- Guards the lead of a small servo where it leaves the case, and keeps a tug away from the solder joints.
- Lead: flat ribbon of three Ø1.3 cores, 3.9 × 1.3 in all.
- Datum: the ribbon's centre line at the case's outer end face.
- Wall: 0.8 thick beside the opening, which is 5 wide and 2.6 high, centred on the ribbon. It is closed from above by a second case piece when four screws are tightened.
- Inside, behind the wall: room 7.4 wide, 3 long, 2.4 up and down from the ribbon; below that, 3.4 wide at the wall.
- A circuit board starts 0.8 inside, its top 4.1 below the ribbon; it needs something to hold it down there.
- Outside: 8 of room before the lead must turn.
- Constant vibration, dry weather, frequent plugging and unplugging.
- 5,000 a year.

The piece must bend with the lead yet hold in a wall, so it is injection moulded in TPU, which also bonds to the ribbon.

Outside it is 6.4 long and tapers from 6.2 × 3.4 to 4.7 × 2.2. The bending is thus spread along the lead instead of falling at the wall.

The neck fills the 5 mm opening and is 2.9 high, so the closing case squeezes it by 0.3 and it cannot rattle. Behind the wall a flange, 7 × 4.6 and 1.2 thick, laps the opening by 1 mm all round and takes the pull. From it a foot 3 wide reaches to 4.1 below the ribbon's centre line and stands on the board's end.

The way through is a slot 1.15 high, 0.15 tighter than the ribbon, and runs the full length to give the bond its area. The mould parts at the ribbon's plane, with a slide for the slot.

The part in build123d (millimetres):

```python
"""Strain relief."""

from build123d import *

LOW_SEAM = 7.3
FLOOR = 0.6
PAD_T = 0.1
CUSHION_T = 0.6
CUSHION_SQUEEZE = 0.2
BOARD_T = 0.8
BOARD_Z = FLOOR + PAD_T + CUSHION_T - CUSHION_SQUEEZE
BOARD_TOP = BOARD_Z + BOARD_T
CORE_D = 1.3
RIBBON_GRIP = 0.15
RELIEF_Z, RELIEF_L = 6, 6.4
RELIEF_ROOT, RELIEF_TIP, RELIEF_R = (6.2, 3.4), (4.7, 2.2), 0.4  # width and height
NECK_W, NECK_H, NECK_L = 5, 2 * (LOW_SEAM - RELIEF_Z), 0.8
NECK_SQUEEZE = 0.3  # the case screws close the notch on the neck by this much
FLANGE_LAP = 1
FLANGE_T = 1.2
FLANGE_R = 0.6
FLANGE_W, FLANGE_H = NECK_W + 2 * FLANGE_LAP, NECK_H + 2 * FLANGE_LAP
FOOT_W, FOOT_T = 3, 0.9  # the flange's foot stands on the board's end
FROM_REAR = (Align.MIN, Align.CENTER, Align.CENTER)


def relief_body():
    """The strain relief without its hole; x = 0 is the case's end face."""
    with BuildPart() as body:
        for x, size in ((0, RELIEF_ROOT), (-RELIEF_L, RELIEF_TIP)):
            with BuildSketch(Plane.YZ.offset(x)):
                RectangleRounded(*size, RELIEF_R)
        loft()
        # neck, flange and foot
        Box(NECK_L, NECK_W, NECK_H + NECK_SQUEEZE, align=FROM_REAR)
        with BuildSketch() as flange:
            with Locations((NECK_L, 0)):
                Rectangle(FLANGE_T, FLANGE_W, align=(Align.MIN, Align.CENTER))
            fillet(flange.vertices().group_by(Axis.X)[0], FLANGE_R)
        extrude(amount=FLANGE_H / 2, both=True)
        with Locations((NECK_L, 0, 0)):
            Box(FOOT_T, FOOT_W, RELIEF_Z - BOARD_TOP, align=(Align.MIN, Align.CENTER, Align.MAX))
    return body.part


def ribbon_section():
    with BuildSketch() as sketch:
        SlotCenterToCenter(2 * CORE_D, CORE_D - RIBBON_GRIP)
    return sketch.sketch


with BuildPart() as relief:
    add(relief_body())
    extrude(Plane.YZ * ribbon_section(), RELIEF_L, both=True, mode=Mode.SUBTRACT)

result = relief.part
```
